- Sits on the output shaft of a positioning drive and turns the wheel of a multi-turn position sensor.
- Datum: a shoulder on the shaft, 11 mm in diameter.
- Seat behind the shoulder: straight-knurled, 9.06 mm over the knurl, 8.4 mm long.
- Mating wheel: module 0.5, 47 teeth, 20 degrees, no profile shift, 18 mm from the shaft's axis, lying 0.5 to 3.5 mm behind the shoulder.
- Another gear's tips pass 7.4 mm from the shaft's axis.
- A clutch in the mating wheel slips at 0.1 N m at most. Speed is about 37 rpm, both ways.
- Greased, enclosed.
- 4,000 needed each year.

The centre distance fixes the teeth: 2 × 18 / 0.5 = 72, less 47, leaves 25. That is enough to need no profile shift. The tips are 13.5 mm across and clear the neighbouring gear by 0.65 mm.

The load is tiny. The clutch caps it at 0.1 N m / 11.75 mm = 8.5 N on a tooth, so soft free-cutting steel will do, turned, reamed and hobbed without hardening. Being soft, it also lets the shaft's knurl bite into its 9 mm bore, which needs no key. About 1.1 mm of rim remains between bore and tooth roots.

The width is 4 mm, so the wheel stays covered with 0.5 mm to spare on each side. A 0.3 mm countersink leads the bore onto the knurl.

CAD program (CadQuery, mm):

```python
"""Feedback pinion.

It stands on the end away from the shaft's shoulder; the top, with the bore's countersink, goes on first and meets the shoulder.
"""

import math
import cadquery as cq

LEAD_IN = 0.3
PRESSURE_ANGLE = 20
THINNING = 0.08
LEAST_THINNING = 0.04

module = 0.5
teeth = 25
shift = 0
width = 4
bore = 9


def tip_diameter():
    return module * (teeth + 2 + 2 * shift)


def thinning():
    return max(THINNING * module, LEAST_THINNING)


def polar(radius, angle):
    return radius * math.cos(angle), radius * math.sin(angle)


def tooth_outline():
    """Involute teeth, thinned for backlash, with one tooth on +X."""
    pressure = math.radians(PRESSURE_ANGLE)
    pitch_r, tip_r = module * teeth / 2, tip_diameter() / 2
    base_r, root_r = pitch_r * math.cos(pressure), tip_r - 2.25 * module
    thickness = module * (math.pi / 2 + 2 * shift * math.tan(pressure)) - thinning()

    def half_angle(radius):
        roll = math.acos(min(base_r / radius, 1))
        return thickness / (2 * pitch_r) + math.tan(pressure) - pressure - math.tan(roll) + roll

    radii = [root_r + (tip_r - root_r) * step / 6 for step in range(7)]
    pitch = 2 * math.pi / teeth
    outline = cq.Workplane("XY").moveTo(*polar(root_r, -half_angle(root_r)))
    for tooth in range(teeth):
        rising = [polar(r, tooth * pitch - half_angle(r)) for r in radii]
        falling = [polar(r, tooth * pitch + half_angle(r)) for r in reversed(radii)]
        outline = (
            outline.spline(rising[1:], includeCurrent=True)
            .lineTo(*falling[0])
            .spline(falling[1:], includeCurrent=True)
            .lineTo(*polar(root_r, (tooth + 1) * pitch - half_angle(root_r)))
        )
    return outline.close()


result = (
    tooth_outline()
    .extrude(width)
    .faces(">Z")
    .workplane(origin=(0, 0, width))
    .cskHole(bore, bore + 2 * LEAD_IN, 90)
)
```
